The air fittings of our palletizing cell sit in the cabinet's front, and nothing may stick out of it. Design the tray they're mounted in. 400 a year; x from the middle, y back from the front face, z from the floor.

The front wall is 2 thick, with an opening 250 wide from z = 163 to 715 and M4 screws at x = ±135.5, z = 245, 435, 625. A separate lid closes the top. A cable chain's trough begins at y = 127.

On the back wall go a valve block (M4 at x = -82 and 42, z = 595; 82 deep with fittings; a 40 mm way behind its middle), a regulator (M4 at x = 17 and 73, z = 484), eight M16 sockets at x = 0 and ±60, z = 199, 252, 305, none at (0, 199), and a 16 mm lead way at (-20, 700). Two 16 mm tube ways leave through the right wall, at (y 59, z 432) and (y 69, z 573). Fitters work only from the front.

Folding one sheet gives back, sides and fixing lips without a seam: four bends in 2 mm DC01, laser-cut first with all its holes and powder coated.

The back wall's face is at y = 95. The valve fittings stand 82 mm off it, so they stay 13 mm inside the cabinet's front. Behind, the sheet ends at 97, which leaves 30 mm for socket nuts and leads before the chain's trough.

The lips reach 19 mm past the opening on each side and lie against the inside of the front wall. Since fitters only have the front, all ten M4 fixings go into clinch nuts, pressed into 5.4 mm holes in the back of the sheet: six in the lips, four behind valves and regulator. A thread cut in 2 mm sheet would strip after a few repairs. The sockets get 16.5 mm holes. They miss the rule of working only from the front: their M16 nuts sit behind the back wall, where a fitter at the front can't reach them. All eight must be fitted and tightened on the bench, before the tray goes into the cabinet. To change one later, a side panel of the cabinet has to come off, so that a hand can hold the nut. To meet the rule, a plain steel M16 nut must be welded behind each of the eight holes before coating, with its thread masked, and the leads left slack enough to turn with the socket and come out through the hole. Then a socket screws in and out from the front.

The model, in FreeCAD:

```python
"""Air recess."""

import FreeCAD as App
import Part
from FreeCAD import Vector

CLINCH_HOLE = 5.4  # for an M4 clinch nut
DECK_Z = 160
SKIN = 2
PLINTH_T = 3
FLOOR_Z = DECK_Z + PLINTH_T
RECESS_W, RECESS_TOP, RECESS_D, RECESS_LIP = 250, 715, 95, 19
RECESS_SCREW_ZS = (245, 435, 625)
SOCKETS = [(x, z) for z in (305, 252, 199) for x in (-60, 0, 60) if (x, z) != (0, 199)]
VALVES_AT, VALVES_SCREWS, REGULATOR_AT, REGULATOR_SCREWS = (-20, 595), 124, (45, 432), 56
VALVES_INLET = 22
COIL_WAY_Z = 700
RECESS_WAY_D, RECESS_WAYS = 16, ((RECESS_D - 36, REGULATOR_AT[1]), (RECESS_D - 26, VALVES_AT[1] - VALVES_INLET))  # (y, z) of the two tube ways in the right wall
RIGHT = Vector(1, 0, 0)
BACK = Vector(0, 1, 0)


def both(size, middle=0):
    """Two places, size apart."""
    return middle - size / 2, middle + size / 2


def upright_edges(shape, places):
    """The edges parallel to Z that stand at the (x, y) places."""
    return [
        e for e in shape.Edges
        if e.BoundBox.ZLength > 1
        and any(abs(e.CenterOfMass.x - x) < 0.01 and abs(e.CenterOfMass.y - y) < 0.01 for x, y in places)
    ]


def peg(points, along, d, length):
    """Cylinders that rise from the points."""
    return [Part.makeCylinder(d / 2, length, Vector(p), along) for p in points]


def clinch_holes(points, along):
    return peg(points, along, CLINCH_HOLE, SKIN + 0.5)


def recess_screws(y):
    x = RECESS_W / 2 + RECESS_LIP / 2 + 1
    return [Vector(u, y, z) for u in (-x, x) for z in RECESS_SCREW_ZS]


def air_screws(y):
    return [Vector(x, y, z) for (middle, z), apart in ((VALVES_AT, VALVES_SCREWS), ((REGULATOR_AT[0], REGULATOR_AT[1] + 52), REGULATOR_SCREWS)) for x in both(apart, middle)]


def make_air_recess():
    inner, outer = RECESS_W / 2, RECESS_W / 2 + SKIN
    end = RECESS_W / 2 + RECESS_LIP
    half = [(inner, RECESS_D), (inner, SKIN), (end, SKIN), (end, 2 * SKIN), (outer, 2 * SKIN), (outer, RECESS_D + SKIN)]
    outline = [Vector(x, y, FLOOR_Z) for x, y in half + [(-x, y) for x, y in half[::-1]]]
    profile = Part.Face(Part.makePolygon(outline + outline[:1]))
    recess = profile.extrude(Vector(0, 0, RECESS_TOP - FLOOR_Z))

    # bends, with an inside radius of one sheet thickness
    inside = [(u * s, v) for u, v in ((inner, RECESS_D), (outer, 2 * SKIN)) for s in (-1, 1)]
    outside = [(u * s, v) for u, v in ((inner, SKIN), (outer, RECESS_D + SKIN)) for s in (-1, 1)]
    recess = recess.makeFillet(SKIN, upright_edges(recess, inside))
    recess = recess.makeFillet(2 * SKIN, upright_edges(recess, outside))

    holes = peg([(u, RECESS_D, z) for u, z in SOCKETS], BACK, 16.5, SKIN)
    holes += peg([(VALVES_AT[0], RECESS_D, VALVES_AT[1])], BACK, 40, SKIN)
    holes += peg([(VALVES_AT[0], RECESS_D, COIL_WAY_Z)], BACK, RECESS_WAY_D, SKIN)
    holes += peg([(RECESS_W / 2, y, z) for y, z in RECESS_WAYS], RIGHT, RECESS_WAY_D, SKIN)
    holes += clinch_holes(recess_screws(SKIN) + air_screws(RECESS_D), BACK)
    return recess.cut(holes)


result = make_air_recess()
Part.show(result)
```
